Something has to close each slot of a motor's stator and keep the copper away from the steel at the slot's mouth.

- The stack is 106 mm long; a 0.3 mm paper liner covers the slot's sides and stands out 3 mm at each end, but stops at the tooth tips.
- Inside the liner the slot is 4.0 mm wide at the tooth tips and 4.7 mm wide 4 mm deeper. The mouth between the tips is 2.6 mm.
- The part goes in endwise together with the coil, and is then soaked in resin.
- The winding is class F, fed from a 600 V link.
- It should take as little room from the copper as possible.

There are 36 slots in a motor and 10,000 motors a year, so 360,000 pieces.

A flat strip would close the mouth but leave bare steel near the copper at both edges, where the liner stops. So the section is a channel. Its back lies under the tooth tips, about 4 mm wide over a 2.6 mm mouth, and its legs lap the liner for 4 mm. Within the stack, any path from copper to steel has to go round those legs; at its two ends the path is shorter, over the 3 mm that wedge and liner stand out.

The wall is 0.5 mm, which leaves the inside of the channel to the coil. Play of 0.05 mm to the liner lets it slide in, and resin fills it later. Outer corners are rounded so that they don't cut the paper.

One constant section in this number is best drawn as a long profile and sawn. The stock is PET, faced with aramid for class F. Each piece is 112 mm long and ends flush with the liner.

The model, in OpenSCAD:

```openscad
// Slot wedge. A channel that caps the coil, with its back under the tooth tips and its legs inside the liner.
//
// Drawn as it lies in the motor: the motor's axis is z, the undersides of the tooth tips are at x = 57.5, and z = 0 is one end of the wedge.

$fn = 96;
eps = 0.01;

SLIP = 0.05;  // off the inner piece
SHEET_T = 0.5;
SHEETS = 212;
STACK_L = SHEETS * SHEET_T;
SLOTS = 36;
TOOTH_W = 5.4;
SLOT_FROM = 57.5;
LINER_T = 0.3;
LINER_OUT = 3;
// the wedge's legs lap the liner so far; resin fills its play
WEDGE_T = 0.5;
WEDGE_LAP = 4;
WEDGE_R = 0.8;

// How far a drafted or conical face moves over a depth.
function lean(depth, angle) = depth * tan(angle);

// Slots widen outward, since the teeth have parallel sides.
function slot_half_width(radius) =
    lean(radius, 180 / SLOTS) - TOOTH_W / 2 / cos(180 / SLOTS);

// A channel so far inside liner and tooth tips, from the end of one leg to the end of the other.
function wedge_corners(inset, beyond) =
    let (back = SLOT_FROM + inset, end = SLOT_FROM + WEDGE_LAP + beyond)
    [for (c = [[end, 1], [back, 1], [back, -1], [end, -1]])
        [c[0], c[1] * (slot_half_width(c[0]) - LINER_T - inset)]];

// Rounded at the back only: the rounded far corners are cut off.
module wedge_outline(inset, beyond = 0) {
    r = WEDGE_R - inset;
    intersection() {
        offset(r = r) offset(delta = -r)
            polygon(wedge_corners(inset, beyond + 2 * r));
        translate([SLOT_FROM, -TOOTH_W])
            square([WEDGE_LAP + beyond, 2 * TOOTH_W]);
    }
}

module wedge() {
    linear_extrude(height = STACK_L + 2 * LINER_OUT)
        difference() {
            wedge_outline(SLIP);
            wedge_outline(SLIP + WEDGE_T, eps);
        }
}

wedge();
```
